This is the middle of a small indoor robot's body. It holds the electronics between two leg units. Five are needed a year. Datum: body centre, X across, Y rearward, Z up, in mm.

- Leg units close both ends at x = ±40. Their outline is 120 × 64 with 25 radii. M3 screws at (y, z) = (±43, 19) and (±27, −26.5); 3 mm dowels at (±49.6, −21.6).
- A lid rests at z = 19 and passes on 100 N. Two M3 screws at (x, y) = (±25, 44) enter at z = 23. Its front tongue, 2.2 thick, ends at y = −49.
- A 60 × 79 circuit board drops in from above, midway between front and rear, then slides 4.5 rearward to lie from y = −35 to 44 at z = −22.5. Its antenna, at the front edge, needs a way down past the body's front rail, 6.3 deep, 32 wide at its mouth and 19.4 at its back. M3 studs at (±14, ±27) hold it down.
- Two screens at x = ±26: board face at y = −52.5, glass 26.7 × 19.3 × 1.5, lit area 22 × 11, 2.2 mm tapping screws at ±11.75, ±12.
- Rear wall: switch cut-out 19.2 × 12.9 at x = 25.5, M8 jack at x = −9.

Nearly everything here runs straight from one end to the other, so I draw it as one section and print it in PETG standing on end. Walls, rails and ribs then rise without support; only the windows and the switch's opening need it.

The wall is 2 mm and the floor 3.2 mm. Two 8 mm square rails at the seam stiffen the open top and take the lid's load through ledges beside them. They stand 80 mm apart, so the 79 mm board just passes. The antenna's way leaves only 1.7 mm of the front rail at its middle, where the ledge and the front wall behind it keep the top stiff; its ends slope at 45°, so it prints without support. A lip on the front rail hooks the lid's tongue with 0.2 mm to spare.

The front is 7 mm thick at the screens' screws, enough for holes 5.8 mm deep. A groove gives the glass 0.4 mm of air, so the screws never press it. The windows are 24 × 14 mm, just over the lit area.

Floor ribs carry the board and are cut away on both sides of each stud, so that it touches only there. The M3 screws go into melted-in inserts, which survive repeated opening better than threads in plastic.

CAD program (CadQuery, mm):

```python
"""Centre body."""

from math import hypot, radians, sin
import cadquery as cq

INSERT_D = 4.0
INSERT_HOLE_L = 6.5
DOWEL_SEAT = 3.1
DOWEL_IN = 5.0
TAPPING_PILOT = 1.7
TAPPING_DEPTH = 5.8
BODY_H, BODY_R = 64.0, 25.0
BODY_D = 120.0  # front to rear
WALL = 2.0
CENTRE_X = 40.0
CORNER_Y, CORNER_Z = BODY_D / 2 - BODY_R, BODY_H / 2 - BODY_R  # centre of a rounded corner
LID_Z = 19.0
FLOOR_T = 3.2
CAP_SCREW_R = 20.6
CAP_SCREWS = [(y * (CORNER_Y + CAP_SCREW_R * sin(radians(45))), z * (CORNER_Z + CAP_SCREW_R * sin(radians(45)))) for z in (-1, 1) for y in (-1, 1)]
SECTION_DOWELS = CAP_SCREWS[:2]
DOWEL_BOSS_D = 7.0
RAIL_Y, RAIL_W = 44.0, 8.0  # square rails level with the lid's seam, between which the main board passes
ANTENNA_WAY = (32.0, 6.3)  # in the front rail, for the board's antenna
RIB_Y, RIB_W, RIB_TOP = 27.0, 8.0, -22.5  # floor ribs under the main board
RIB_RELIEFS, RELIEF_DEPTH = [(-24.5, 13.0), (0.0, 18.0), (24.5, 13.0)], 2.4  # middle and width: the board lies on the ribs only at its posts
RAIL_BOSS_Y, RAIL_BOSS_L = 43.0, 6.0  # at the rails' ends
SECTION_SCREWS = [(y * RAIL_BOSS_Y, LID_Z) for y in (-1, 1)] + [(y * RIB_Y, RIB_TOP - RIB_W / 2) for y in (-1, 1)]
RAIL_TOP = LID_Z + RAIL_W / 2
LIP_W = 3.0
LIP_T = 1.6
LID_SCREWS = [(x * 25.0, RAIL_Y) for x in (-1, 1)]
EYE_X, EYE_W, EYE_H, EYE_R = 26.0, 24.0, 14.0, 4.0
SWITCH_X, SWITCH_CUT = 25.5, (19.2, 12.9)  # KCD1 rocker cut-out in the rear wall
JACK_X = -9.0
JACK_HOLE = 8.3
SCREEN_Y = -52.5  # front of its board
SCREEN_GLASS = (26.7, 19.3, 1.5)
SCREEN_HOLES = [(x * 11.75, z * 12.0) for x in (-1, 1) for z in (-1, 1)]
GLASS_PLAY = 0.4  # the screws never press the glass
POSTS = [(x * 14.0, y * RIB_Y) for x in (-1, 1) for y in (-1, 1)]
SIDES, ENDS = (1, -1), (-1, 1)  # left and right; front and rear


def body_outline(inset=0.0):
    return (
        cq.Workplane("YZ")
        .rect(BODY_D - 2 * inset, BODY_H - 2 * inset)
        .extrude(CENTRE_X, both=True)
        .edges("|X")
        .fillet(BODY_R - inset)
    )


def bars(width, height, *centres):
    """Bars along the whole body, by their middles in Y and Z."""
    return cq.Workplane("YZ").pushPoints(centres).rect(width, height).extrude(CENTRE_X, both=True)


def notch(x, y, width, depth):
    """Corners of a notch with 45 degree sides, widest at y."""
    return [(x - width / 2, y), (x + width / 2, y), (x + width / 2 - depth, y - depth), (x - width / 2 + depth, y - depth)]


def at_boss_foot(edge):
    """Whether a lengthwise edge lies where a dowel boss meets the inside of the wall."""
    c = edge.Center()
    on_wall = abs(hypot(abs(c.y) - CORNER_Y, abs(c.z) - CORNER_Z) - (BODY_R - WALL)) < 0.01
    return on_wall and any(abs(hypot(c.y - y, c.z - z) - DOWEL_BOSS_D / 2) < 0.01 for y, z in SECTION_DOWELS)


front, rear = -RAIL_Y - RAIL_W / 2, BODY_D / 2
front_wall_h = 2 * LID_Z - RAIL_W / 2

body = (
    body_outline()
    .cut(body_outline(WALL))
    .union(bars(BODY_D, FLOOR_T, (0, (FLOOR_T - BODY_H) / 2)))
    # thick front wall round the eye windows
    .union(bars(BODY_R, front_wall_h, (SCREEN_Y - BODY_R / 2, LID_Z - front_wall_h / 2)))
    # groove for the screens' glass
    .cut(bars(2 * (SCREEN_GLASS[2] + GLASS_PLAY), SCREEN_GLASS[1] + 2 * GLASS_PLAY, (SCREEN_Y, 0)))
    .cut(bars(BODY_D, BODY_H, (0, LID_Z + BODY_H / 2)))
    .union(bars(RAIL_W, RAIL_W, *[(end * RAIL_Y, LID_Z) for end in ENDS]))
    # ledges for the lid
    .union(bars(2 * RAIL_W, RAIL_W / 2, *[(end * (RAIL_Y + RAIL_W), LID_Z - RAIL_W / 4) for end in ENDS]))
    .union(bars(LIP_W, LIP_T, (front - LIP_W / 2, RAIL_TOP - LIP_T / 2)))
    .union(bars(RIB_W, RIB_W, *SECTION_SCREWS[2:]))
    .union(cq.Workplane("YZ").pushPoints(SECTION_DOWELS).circle(DOWEL_BOSS_D / 2).extrude(CENTRE_X, both=True))
    .intersect(body_outline())
)
body = body.edges("|X").filter(at_boss_foot).fillet(0.6)
body = body.union(
    cq.Workplane("XY")
    .pushPoints([(side * (CENTRE_X - RAIL_BOSS_L / 2), y) for side in SIDES for y, z in SECTION_SCREWS[:2]])
    .box(RAIL_BOSS_L, RAIL_W, RAIL_W)
    .translate((0, 0, LID_Z))
)

# eye windows, rounded above and below
body = body.cut(
    cq.Workplane("XY").pushPoints([(side * EYE_X, SCREEN_Y) for side in SIDES]).box(EYE_W, BODY_R, EYE_H)
)
body = body.edges("|X").edges("<Y").filter(lambda e: abs(e.Length() - EYE_W) < 1e-3).fillet(EYE_R)
body = body.cut(
    cq.Workplane("XZ", origin=(0, SCREEN_Y, 0))
    .pushPoints([(side * EYE_X + x, z) for side in SIDES for x, z in SCREEN_HOLES])
    .circle(TAPPING_PILOT / 2)
    .extrude(TAPPING_DEPTH)
)
body = body.cut(
    cq.Workplane("XZ", origin=(0, rear, 0))
    .moveTo(SWITCH_X, 0)
    .rect(*SWITCH_CUT)
    .moveTo(JACK_X, 0)
    .circle(JACK_HOLE / 2)
    .extrude(3 * WALL)
)

for x, width in RIB_RELIEFS:
    body = body.cut(
        cq.Workplane("XZ").polyline(notch(x, RIB_TOP, width, RELIEF_DEPTH)).close().extrude(RIB_Y + RIB_W, both=True)
    )
body = body.cut(
    cq.Workplane("XY", origin=(0, 0, LID_Z))
    .polyline(notch(0, front + RAIL_W, *ANTENNA_WAY))
    .close()
    .extrude(RAIL_W, both=True)
)

for points, top in ((POSTS, RIB_TOP), (LID_SCREWS, RAIL_TOP)):
    body = body.cut(
        cq.Workplane("XY", origin=(0, 0, top)).pushPoints(points).circle(INSERT_D / 2).extrude(-INSERT_HOLE_L)
    )
for side in SIDES:
    end_face = cq.Workplane("YZ", origin=(side * CENTRE_X, 0, 0))
    body = body.cut(end_face.pushPoints(SECTION_SCREWS).circle(INSERT_D / 2).extrude(-side * INSERT_HOLE_L, combine=False))
    body = body.cut(end_face.pushPoints(SECTION_DOWELS).circle(DOWEL_SEAT / 2).extrude(-side * DOWEL_IN, combine=False))

result = body
```
